- Landing foot and lower motor cover at the end of a quadcopter's folding arm. It comes off for motor changes.
- Datum: motor axis, +x outward, floor z 0, mm.
- Motor can: 6 across, lower rim z 8.3. Pressing a propeller on pushes it downward. Two 0.6 leads leave its underside and must reach the arm's beam on the −x side. The can needs air.
- Arm's pod: 8.2 across, lower edge z 13.3. On its +x side a catch, 2.5 wide, stands out 0.44 with a flat top at z 16.9, in a recess 5.2 wide, which is 0.3 deep at the pod's lower edge and runs out at z 16.7.
- Arm's beam: underside z 11.9, with an open channel 3.4 wide from x −3.9 inward, which this part closes.
- Pivot journal: 7.8 across at x −15.3, above a fixed face at z 11.1; the arm swings round it on a drum 9.8 across, whose skirt reaches down to z 11.2 and is notched by the beam's channel.
- 800,000 a year; hard landings.

It has to snap on and come off again, so I choose nylon and let a loop do the work. Two legs, 0.66 mm thick, spring over the catch. They follow the pod's round, so each is 1.3 mm deep in the direction in which it bends, and its far corner lies 0.70 mm from the neutral axis. Deflected 0.39 mm over the 3.7 mm that stand free of the cup, they strain 3 × 0.70 × 0.39 / 3.7² = 6.0 %. Damp nylon bears about that once, but only some 3.6 % in a snap that is undone again and again, so the legs as drawn will not last through motor changes. Before the mould is cut they must be made flat, 0.66 mm thick along x over their whole width, on a shoulder at the cup's rim; then they strain 1.5 × 0.66 × 0.39 / 3.7² = 2.8 %. Two ears in the beam's channel bear on the arm opposite the loop.

The cup continues the pod at 8.2 mm and narrows to a flat toe that stands on the floor. Four ribs end at z 8.3 under the can's rim, so fitting a propeller cannot push the motor out. Three slots in the cone let air in.

A duct on the −x side leads the wires up into the beam, and a 0.7 mm strip closes the channel. The strip ends in a heel at z 11.2, 0.3 mm short of the journal, so the arm still turns freely.

It is injection moulded. Steel from below forms the slots and the loop's eye, which saves slides.

CAD program (CadQuery, mm):

```python
"""Foot."""

import math
import cadquery as cq

PIVOT = 16.7  # x and y of the fold pivots, from the quadcopter's middle
ROTOR = 27.5  # x and y of the rotors, from the quadcopter's middle
ARM = (ROTOR - PIVOT) * math.sqrt(2)
DRAFT = 0.6
SLOPE = math.tan(math.radians(DRAFT))
PLAY = 0.1  # on each side of a moulded fit
SNAP_PLAY = 0.15  # behind a barb
PAD_D = 7.8
DRUM_Z = 11.2
BEAM_Z = 11.9
POD_D = 8.2
POD_SEAM_Z = 13.3
WEDGE_Z = 16.9
LOOP_W, LOOP_GAP, LOOP_T, LOOP_BAR_T, LOOP_ROOT_Z, LOOP_TOP = 5, 3, 0.66, 0.95, 12.5, 18.4
LOOP_SINK = 0.25  # the loop's legs start this deep inside the pod's outline, at the cup's rim
EAR_L, EAR_H = 1.4, 1.5  # two ears hold the foot against the pod, opposite the loop
CONE_Z, CONE_END_Z, CONE_END_D, CUP_WALL = 7.3, 3.3, 5.5, 0.85
TOE_L, TOE_TIP_L, TOE_T, TOE_X = 3.9, 3, 1.9, 1.2
SLOT_W, SLOT_R, SLOT_Z = 1, 1.75, 6.4  # cooling slots in the cone
DUCT_W, DUCT_L, DUCT_Z, DUCT_WALL = 3.2, 5.6, 5.9, 0.7
STRIP_T = 0.7  # closes the beam from below
CHANNEL_END = 3.88  # from the pod's axis
MOTOR_D = 6
MOTOR_L = 15
MOTOR_Z = 23.3


def level(z):
    return cq.Workplane("XY", origin=(0, 0, z))


def both_sides(points):
    """A profile from its right half."""
    return [*points, *((-u, v) for u, v in reversed(points))]


def rounded(length, width, radius, x, z):
    """The outline of a rounded rectangle at height z that reaches from x towards -x."""
    return (
        level(z)
        .moveTo(x - length / 2, 0)
        .rect(length - 2 * radius, width - 2 * radius)
        .offset2D(radius)
        .val()
    )


def cone_slots():
    return (
        level(CONE_END_Z)
        .polarArray(SLOT_R, -90, 180, 3)
        .rect(POD_D / 2, SLOT_W + 0.1, centered=(False, True))
        .extrude(SLOT_Z - CONE_END_Z, taper=1)
    )


def foot_room():
    """Inside of the cup and of the wire duct."""
    r = MOTOR_D / 2 + PLAY
    length = DUCT_L - DUCT_WALL + 0.03
    duct = (
        level(POD_SEAM_Z)
        .moveTo(-length / 2, 0)
        .rect(length, DUCT_W - 2 * DUCT_WALL + 0.06)
        .extrude(DUCT_Z + DUCT_WALL - POD_SEAM_Z, taper=DRAFT)
    )
    return (
        cq.Workplane("XZ")
        .polyline([(0, CONE_END_Z + CUP_WALL), (CONE_END_D / 2 - CUP_WALL + 0.1, CONE_END_Z + CUP_WALL), (r, CONE_Z + 0.2),
                   (r + SLOPE * (POD_SEAM_Z - CONE_Z), POD_SEAM_Z), (0, POD_SEAM_Z)])
        .close()
        .revolve(360, (0, 0, 0), (0, 1, 0))
        .union(duct)
    )


def loop_outline():
    """The loop as seen from outside the pod, drawn out along +x."""
    return (
        cq.Workplane("YZ")
        .polyline(both_sides([(LOOP_W / 2, LOOP_ROOT_Z), (LOOP_W / 2, POD_SEAM_Z), (LOOP_W / 2 - 0.1, LOOP_TOP)]))
        .close()
        .extrude(POD_D)
        .edges("|X and >Z")
        .fillet(0.7)
    )


def make_foot():
    """The lower half of the pod, about the motor's axis."""
    pod, tail = POD_D / 2, ARM - PAD_D / 2 - 0.3

    root, inner = pod - LOOP_SINK, pod + PLAY / 2
    gap = (
        cq.Workplane("YZ")
        .polyline(both_sides([(LOOP_GAP / 2 + 0.1, LOOP_ROOT_Z), (LOOP_GAP / 2, WEDGE_Z + SNAP_PLAY)]))
        .close()
        .extrude(POD_D)
    )
    loop = (
        cq.Workplane("XZ")
        .polyline([(root, LOOP_ROOT_Z), (pod + 0.03, LOOP_ROOT_Z), (root + LOOP_T, POD_SEAM_Z), (inner + LOOP_T, WEDGE_Z - 0.6), (inner + LOOP_BAR_T, WEDGE_Z),
                   (inner + LOOP_BAR_T + PLAY, LOOP_TOP), (inner + PLAY, LOOP_TOP), (inner, WEDGE_Z), (root, POD_SEAM_Z)])
        .close()
        .revolve(360, (0, 0, 0), (0, 1, 0))
        .intersect(loop_outline())
        .cut(gap)
    )

    # the cone runs into the cup's wall with a radius of 4
    corner_x = pod - SLOPE * (BEAM_Z - CONE_Z)
    cone_angle = math.atan2(corner_x - CONE_END_D / 2, CONE_Z - CONE_END_Z)
    wall_angle = math.radians(DRAFT)
    reach = 4 * math.tan((cone_angle - wall_angle) / 2)
    cup = (
        cq.Workplane("XZ")
        .moveTo(0, CONE_END_Z)
        .lineTo(CONE_END_D / 2, CONE_END_Z)
        .lineTo(corner_x - reach * math.sin(cone_angle), CONE_Z - reach * math.cos(cone_angle))
        .tangentArcPoint((corner_x + reach * math.sin(wall_angle), CONE_Z + reach * math.cos(wall_angle)), relative=False)
        .lineTo(pod, BEAM_Z)
        .lineTo(pod, POD_SEAM_Z)
        .lineTo(0, POD_SEAM_Z)
        .close()
        .revolve(360, (0, 0, 0), (0, 1, 0))
    )

    toe_tip = rounded(TOE_TIP_L - 0.1, TOE_T - 0.2, 0.6, TOE_X - 0.1, 0)
    toe_root = rounded(TOE_L - 0.1, TOE_T, 0.6, TOE_X, CONE_END_Z)
    toe = cq.Workplane(obj=cq.Solid.makeLoft([toe_tip, toe_root], True)).faces("<Z").edges().chamfer(0.25)

    grow = -SLOPE * (BEAM_Z - DUCT_Z)
    duct_bottom = rounded(DUCT_L + grow, DUCT_W + 2 * grow, 0.5, 0, DUCT_Z)
    duct_top = rounded(DUCT_L, DUCT_W, 0.5, 0, BEAM_Z)
    duct = cq.Workplane(obj=cq.Solid.makeLoft([duct_bottom, duct_top], True))

    # the strip's heel fills the drum's notch and lies over the fixed face
    strip = (
        cq.Workplane("XZ")
        .polyline([(0, BEAM_Z), (0, BEAM_Z + STRIP_T), (-tail, BEAM_Z + STRIP_T), (-tail, DRUM_Z), (STRIP_T - tail, DRUM_Z), (STRIP_T - tail, BEAM_Z)])
        .close()
        .extrude(DUCT_W / 2, both=True)
    )

    ear_x, ear_y = -CHANNEL_END - PLAY / 2 - EAR_L / 2, (DUCT_W - DUCT_WALL + 0.02) / 2
    ears = (
        level(BEAM_Z + STRIP_T)
        .pushPoints([(ear_x, -ear_y), (ear_x, ear_y)])
        .rect(EAR_L, DUCT_WALL - 0.02)
        .extrude(POD_SEAM_Z + EAR_H - BEAM_Z - STRIP_T, taper=DRAFT)
        .edges("|Y and >Z")
        .chamfer(0.3)
    )

    # ribs that back the can's rim
    ribs = (
        level(MOTOR_Z - MOTOR_L)
        .polarArray(MOTOR_D / 2 - 0.55, 45, 360, 4)
        .rect(0.85, 0.8, centered=(False, True))
        .extrude(-2.9)
    )

    return (
        cup.union(toe)
        .union(duct)
        .union(strip)
        .union(loop)
        .cut(foot_room())
        .cut(cone_slots())
        .union(ears)
        .union(ribs)
    )


result = make_foot()
```
